Design the ring round a camera's lens. It finishes the hole in the front window and keeps stray light from the lens's edge.

Take the window's outer face as zero and measure inward, in mm. The window and its tape are 1.2 thick, with a hole of 17.9. Behind them the ABS housing has a hole of 16.4, down to 3.3. There a soft black foam ring, 13.4 inside and 19.6 outside, pushes outward against whatever fills the hole. The lens barrel is 14 across with glass of 10, and its front lies at 1.4. The play of its mount, which can also turn a little, may put it 0.3 off the hole's axis. Focusing may bring it out by up to 0.4, and it must not touch. Stand no more than 0.5 proud of the window.

It bears no load beyond the foam and a fingertip. Indoor use; 60,000 a year.

What counts here is a dark, clean edge and room for the lens to move. Black ABS gives the edge and bonds well to the ABS housing. The ring is moulded along the lens's axis, with no undercut.

A flange of 17.5 mm sits on the housing and leaves 0.2 mm all round in the window's hole. It stands 0.2 mm proud of the window.

A spigot of 16.2 mm centres it in the 16.4 mm hole and ends level with the housing at 3.3, so the foam presses on one flat face. Inside, a recess of 15 mm leaves 0.5 mm round a centred barrel. The spigot can sit 0.1 mm off centre and the lens 0.3 mm the other way, which leaves 0.1 mm at worst. A recess of 14.3 mm would leave only 0.15 mm round a centred barrel, 0.25 mm too little, and they would touch. The spigot's wall is 0.6 mm. The recess's floor lies at 0.9, which leaves 0.1 mm when focusing has brought the lens out by 0.4.

The opening is 12.5 mm, smaller than the barrel and larger than the glass, so it hides the barrel's rim. From there a short cone opens to 14 mm at the front.

The model, in FreeCAD:

```python
"""Lens bezel. z runs outward along the lens's axis; the window's outer face, the brief's zero, lies at z = 17.5."""

import FreeCAD as App
import Part
from FreeCAD import Vector

FACE_Z = 17.5
WINDOW_T = 1
TAPE_T = 0.2
SEAT_Z = FACE_Z - WINDOW_T - TAPE_T
BEZEL_D = 17.5
BEZEL_BORE = 12.5
BEZEL_SPIGOT_D, SEAL_Z = 16.2, 14.2
LENS_D = 14
BARREL_PLAY = 0.5  # round a centred barrel: the lens may sit 0.3 off the axis and the spigot 0.1 the other way
LENS_Z = 16.1
FOCUS_PLAY = 0.5  # the lens can be screwed out by this much before it meets the bezel

r, bore, front = BEZEL_D / 2, BEZEL_BORE / 2, FACE_Z + 0.2
points = [(LENS_D / 2 + BARREL_PLAY, SEAL_Z), (BEZEL_SPIGOT_D / 2, SEAL_Z), (BEZEL_SPIGOT_D / 2, SEAT_Z), (r, SEAT_Z), (r, front - 0.2), (r - 0.3, front),
          (LENS_D / 2, front), (bore, front - 0.6), (bore, LENS_Z + FOCUS_PLAY), (LENS_D / 2 + BARREL_PLAY, LENS_Z + FOCUS_PLAY)]
profile = Part.Face(Part.makePolygon([Vector(x, 0, z) for x, z in points + points[:1]]))
bezel = profile.revolve(Vector(0, 0, 0), Vector(0, 0, 1), 360)

result = bezel
Part.show(result)
```
